- A landing foot under each motor of a 1.75 kg quadcopter. The aircraft may land on one foot first: 17 N at rest, more as it drops.
- Datum: the motor's axis at the arm's flat underside; x points outward along the arm.
- Two M3 screws at (−6.7, ±6.7) pass up through it into the motor, pulling 1 kN each.
- Steel sleeves carry the screws: 6 across and 2 long, with a collar 7.5 × 0.5 at the lower end. The foot must hold them before assembly.
- An opening 10 across on the motor's axis must stay clear for a key.
- Inboard the arm is 13 wide. Tape 0.3 thick wraps it from x = −39 to −21.
- Screw heads at the aircraft's belly hang 6 mm below the arm and must clear flat ground by 1.5.
- Grass, grit and sun.
- 200,000 a year.

A foot that lands first should give and recover, so it is moulded in TPU. It stands 8 high, which keeps the belly's screw heads 2 mm off the ground.

The body is a hollow block, 20.5 by 11 at the arm, placed inboard of the key opening. Its walls and floor are about 2.2 thick, so it flexes and cools evenly. It opens toward the arm, and 6° of draft lets it leave the mould. The body's rim stops 0.5 short of the arm, which clears the tape.

A flange 2 thick reaches out to the two screws. Soft plastic would creep under 1 kN, so the flange is as thick as the sleeves are long, and the steel takes the force. Its holes are 5.8 across and grip the 6 mm sleeves. Each collar lies flush in a recess, and its overlap keeps the foot on.

The part in FreeCAD (millimetres):

```python
"""Foot. z = 0 is its sole on the ground; the brief's datum, the arm's underside, is at z = 8."""

import math
import FreeCAD as App
import Part
from FreeCAD import Vector

FOOT_H = 8
SHAFT_HOLE = 10
FOOT_FROM, FOOT_TO, FOOT_W, FOOT_WALL, FOOT_DRAFT = -31, -10.5, 11, 2.2, 6
FOOT_FLANGE_T, FOOT_FLANGE_FROM, FOOT_RELIEF = 2, -19, 0.5
FOOT_SLEEVE_D, FOOT_SLEEVE_GRIP = 6, 0.2  # steel sleeves carry the screws' load through the soft flange
FOOT_COLLAR_D, FOOT_COLLAR_T, FOOT_EAR_D = 7.5, 0.5, 10.5  # each sleeve's collar lies flush in an ear of the flange and keeps the foot on
MOTOR_PCD = 19  # four M3, the standard seat of this motor size


def polar(r, degrees):
    return r * math.cos(math.radians(degrees)), r * math.sin(math.radians(degrees))


def flip_y(corners):
    return [(x, -y, r) for x, y, r in reversed(corners)]


def rounded(corners, z):
    """A polygon through (x, y, corner radius), as a wire at height z."""
    points = [Vector(x, y, z) for x, y, r in corners]
    arcs = []
    for i, (x, y, r) in enumerate(corners):
        p = points[i]
        back = (points[i - 1] - p).normalize()
        ahead = (points[(i + 1) % len(points)] - p).normalize()
        half = back.getAngle(ahead) / 2
        inward = (back + ahead).normalize()
        reach = r / math.tan(half)
        arcs.append((p + back * reach, p + inward * (r / math.sin(half) - r), p + ahead * reach))
    edges = []
    for i, (start, mid, end) in enumerate(arcs):
        edges.append(Part.Arc(start, mid, end).toShape())
        edges.append(Part.LineSegment(end, arcs[(i + 1) % len(arcs)][0]).toShape())
    return Part.Wire(edges)


def drafted(length, width, r, bottom, top):
    """A rounded block around the foot's middle, full size at the top and narrower below."""
    wires = []
    for z in (bottom, top):
        inset = (top - z) * math.tan(math.radians(FOOT_DRAFT))
        dx, dy, radius = length / 2 - inset, width / 2 - inset, r - inset
        wires.append(rounded([(middle - dx, -dy, radius), (middle + dx, -dy, radius),
                              (middle + dx, dy, radius), (middle - dx, dy, radius)], z))
    return Part.makeLoft(wires, True, True)


MOTOR_HOLES = [polar(MOTOR_PCD / 2, 45 + 90 * k) for k in range(4)]

x, y = MOTOR_HOLES[1]
middle, length = (FOOT_FROM + FOOT_TO) / 2, FOOT_TO - FOOT_FROM
ear = FOOT_EAR_D / 2
flange = [(FOOT_FLANGE_FROM, -4, 1), (x - ear / 2, -y - ear, ear - 1), (x + ear, -y - ear, ear)]

foot = drafted(length, FOOT_W, 3, 0, FOOT_H - FOOT_RELIEF)  # the relief clears the arm's tape
foot = foot.makeFillet(1, [e for e in foot.Edges if e.CenterOfMass.z < 0.01])
plate = Part.Face(rounded(flange + flip_y(flange), FOOT_H - FOOT_FLANGE_T))
foot = foot.fuse(plate.extrude(Vector(0, 0, FOOT_FLANGE_T))).removeSplitter()
foot = foot.cut(drafted(length - 2 * FOOT_WALL, FOOT_W - 2 * FOOT_WALL, 1.5, FOOT_WALL, FOOT_H))
for x, y in MOTOR_HOLES[1:3]:
    foot = foot.cut(Part.makeCylinder((FOOT_SLEEVE_D - FOOT_SLEEVE_GRIP) / 2, FOOT_H + 2, Vector(x, y, -1)))
    foot = foot.cut(Part.makeCylinder(FOOT_COLLAR_D / 2 + 0.1, FOOT_H - FOOT_FLANGE_T + FOOT_COLLAR_T, Vector(x, y, 0)))
foot = foot.cut(Part.makeCylinder(SHAFT_HOLE / 2, FOOT_H + 2, Vector(0, 0, -1)))

result = foot.removeSplitter()
Part.show(result)
```
